Between a drone's arm and each of its motors sits the speed controller, which needs a housing that also carries the motor. 1,600 a year. Datum: motor axis, x outward along the arm, z = 0 on the thin lid that closes the housing from below, mm.
- Controller: board from x = −96 to 48, 52 wide, from z = 14 to 15.6. Its switches end in a flat at z = 22, which heat-conducting adhesive bonds to the housing, and shed about 40 W. Holes: 3.1 at (−50, ±20), 3.4 at (−57, ±20). Capacitors hang below.
- Motor above: flat base with M4 threads at (±30, ±32.5) and a centring bore of 28.01. Thrust 245 N, torque 11 N m.
- A phase plug, 26 × 11 with its long side across the arm, enters from above at x = −43 as the motor is set down. It seals in its opening, and the board must sit within 0.05 and not give under the push.
- Four M4 screws come up from the arm's clamp.
- Spray, hosing.

The 40 W must leave through metal, so the housing is 6061 and its 2 mm roof lies on the switches as their heat sink. Milling gives the flat roof and the exact pegs.

Outside it measures 160 x 74 x 24 mm, with 2 mm walls and an open underside. The pocket's corners have a radius of at least 5.5 mm, for a 10 mm cutter. Four posts on the side walls take the long motor screws, so clamping goes through solid metal and not the roof. Two more at one end have M3 threads for the lid.

Inside, two posts stop the board at z = 15.6. Each has a 3 mm peg that places it and an M3 thread for a screw that takes the phase plug's push.

On top, a boss 27.9 mm across and 1.5 mm high centres the motor. The plug's slot is cut to 26 x 11 mm for its sealing rib. Two shallow grooves run round the outside.

The model, in FreeCAD:

```python
"""Controller case."""

import math
import FreeCAD as App
import Part
from FreeCAD import Vector

CLEAR = {3: 3.4, 4: 4.5, 5: 5.5, 6: 6.6, 8: 8.5, 10: 10.5, 12: 12.5}
PITCH = {3: 0.5, 4: 0.7, 5: 0.8, 6: 1, 8: 1.25, 10: 1.5}
CASE_FROM = -104
CASE_TO = 56
CASE_W = 74
CASE_H = 24
CASE_ROUND = 8
CASE_WALL = 2
CASE_POST, CASE_INNER_ROUND, FIN_GROOVE, FIN_Z = 9, 5.5, (1.5, 0.8), (9, 15)
MOTOR_SCREWS = [(i * 30, j * 32.5) for i in (-1, 1) for j in (-1, 1)]
LID_SCREWS, LID_THREAD = [(-99, y) for y in (-32, 32)], 7
PHASE_X = -43
PHASE_PLUG = (26, 11)
PILOT = (27.9, 1.5)
ESC_TOP = CASE_H - CASE_WALL
ESC_BOARD = 14
ESC_T = 1.6
ESC_PEGS, ESC_SCREWS = ([(x, y) for y in (-20, 20)] for x in (-50, -57))  # either side of the phase sockets: pegs place the controller, and screws take the plug's push
ESC_POST, ESC_PEG, ESC_PEG_EDGE, ESC_THREAD = 7, (3, 3.1), 0.4, 5.5  # peg and hole
ESC_SEAT = ESC_BOARD + ESC_T


def rounds(points, d, start, end):
    """Upright cylinders at points, from start to end."""
    return [Part.makeCylinder(d / 2, end - start, Vector(x, y, start)) for x, y in points]


CENTRE = [(0, 0)]


def slot(a, b, d, start, end):
    """An upright slot of width d between the centres a and b."""
    a, b = Vector(a[0], a[1], start), Vector(b[0], b[1], start)
    along = (b - a).normalize() * (d / 2)
    side = Vector(-along.y, along.x, 0)
    wire = Part.Wire([
        Part.makeLine(a - side, b - side),
        Part.Arc(b - side, b + along, b + side).toShape(),
        Part.makeLine(b + side, a + side),
        Part.Arc(a + side, a - along, a - side).toShape(),
    ])
    return Part.Face(wire).extrude(Vector(0, 0, end - start))


def phase_way():
    """The slot in the case's roof for the phase plug."""
    y = (PHASE_PLUG[0] - PHASE_PLUG[1]) / 2
    return slot((PHASE_X, -y), (PHASE_X, y), PHASE_PLUG[1], 0, CASE_H)


CASE_L = CASE_TO - CASE_FROM


def case_outline(inset, start, end):
    """A block with the case's outline, from start to end."""
    block = Part.makeBox(CASE_L - 2 * inset, CASE_W - 2 * inset, end - start,
                         Vector(CASE_FROM + inset, -CASE_W / 2 + inset, start))
    uprights = [e for e in block.Edges if e.BoundBox.ZLength > (end - start) / 2]
    return block.makeFillet(CASE_ROUND - inset, uprights)


def arc(centre, a, b):
    """The shorter arc round centre from a to b."""
    middle = ((a - centre) + (b - centre)).normalize() * (a - centre).Length
    return Part.Arc(a, centre + middle, b).toShape()


def case_room():
    """The pocket for the controller, round six screw posts."""
    left, right = CASE_FROM + CASE_WALL, CASE_TO - CASE_WALL
    wall = CASE_W / 2 - CASE_WALL
    corner = CASE_ROUND - CASE_WALL
    r = CASE_INNER_ROUND
    reach = r + CASE_POST / 2  # from a post's centre to that of the round beside it
    halves, right_ends, left_ends = [], [], []
    for side in (1, -1):
        start = Vector(right, side * (wall - corner), 0)
        at = Vector(right - corner, side * wall, 0)
        edges = [arc(Vector(right - corner, side * (wall - corner), 0), start, at)]
        right_ends.append(start)
        posts = [p for p in MOTOR_SCREWS + LID_SCREWS if p[1] * side > 0]
        for x, y in sorted(posts, reverse=True):
            post = Vector(x, y, 0)
            across = math.sqrt(reach**2 - (abs(y) - (wall - r))**2)
            c1 = Vector(x + across, side * (wall - r), 0)
            p1 = c1 + Vector(0, side * r, 0)
            if (x, y) in LID_SCREWS:  # this post stands in the corner
                down = math.sqrt(reach**2 - (left + r - x)**2)
                c2 = Vector(left + r, y - side * down, 0)
                p2 = c2 - Vector(r, 0, 0)
            else:
                c2 = Vector(x - across, side * (wall - r), 0)
                p2 = c2 + Vector(0, side * r, 0)
            t1 = post + (c1 - post) * (CASE_POST / 2 / reach)
            t2 = post + (c2 - post) * (CASE_POST / 2 / reach)
            edges += [Part.makeLine(at, p1), arc(c1, p1, t1), arc(post, t1, t2), arc(c2, t2, p2)]
            at = p2
        left_ends.append(at)
        halves.append(edges)
    back, front = halves
    wire = Part.Wire(back + [Part.makeLine(*left_ends)] + front[::-1] + [Part.makeLine(*right_ends)])
    return Part.Face(wire).extrude(Vector(0, 0, CASE_H - CASE_WALL))


def esc_posts():
    """Two posts on the case's roof, each with a peg and a tapped hole."""
    return [slot(screw, peg, ESC_POST, ESC_SEAT, ESC_TOP) for peg, screw in zip(ESC_PEGS, ESC_SCREWS)]


def esc_pegs():
    pegs = []
    for peg in rounds(ESC_PEGS, ESC_PEG[0], ESC_BOARD, ESC_SEAT):
        tip = [e for e in peg.Edges if abs(e.CenterOfMass.z - ESC_BOARD) < 0.01]
        pegs.append(peg.makeChamfer(ESC_PEG_EDGE, tip))
    return pegs


def make_controller_case():
    """Open below; its roof is the motor's seat and the controller's heat sink."""
    case = case_outline(0, 0, CASE_H)
    for z in FIN_Z:
        top = z + FIN_GROOVE[0]
        case = case.cut(case_outline(-1, z, top).cut(case_outline(FIN_GROOVE[1], z, top)))
    case = case.fuse(rounds(CENTRE, PILOT[0], CASE_H, CASE_H + PILOT[1]))
    case = case.cut(case_room())
    case = case.fuse(esc_posts()).removeSplitter()
    case = case.fuse(esc_pegs()).removeSplitter()
    case = case.cut(rounds(ESC_SCREWS, 3, ESC_SEAT, ESC_SEAT + ESC_THREAD))
    case = case.cut(rounds(ESC_SCREWS, 3 - PITCH[3], ESC_SEAT, ESC_SEAT + ESC_THREAD + 3 * PITCH[3]))
    case = case.cut(rounds(MOTOR_SCREWS, CLEAR[4], 0, CASE_H))
    case = case.cut(rounds(LID_SCREWS, 3, 0, LID_THREAD))
    case = case.cut(rounds(LID_SCREWS, 3 - PITCH[3], 0, LID_THREAD + 3 * PITCH[3]))
    case = case.cut(phase_way())
    return case.removeSplitter()


result = make_controller_case()
Part.show(result)
```
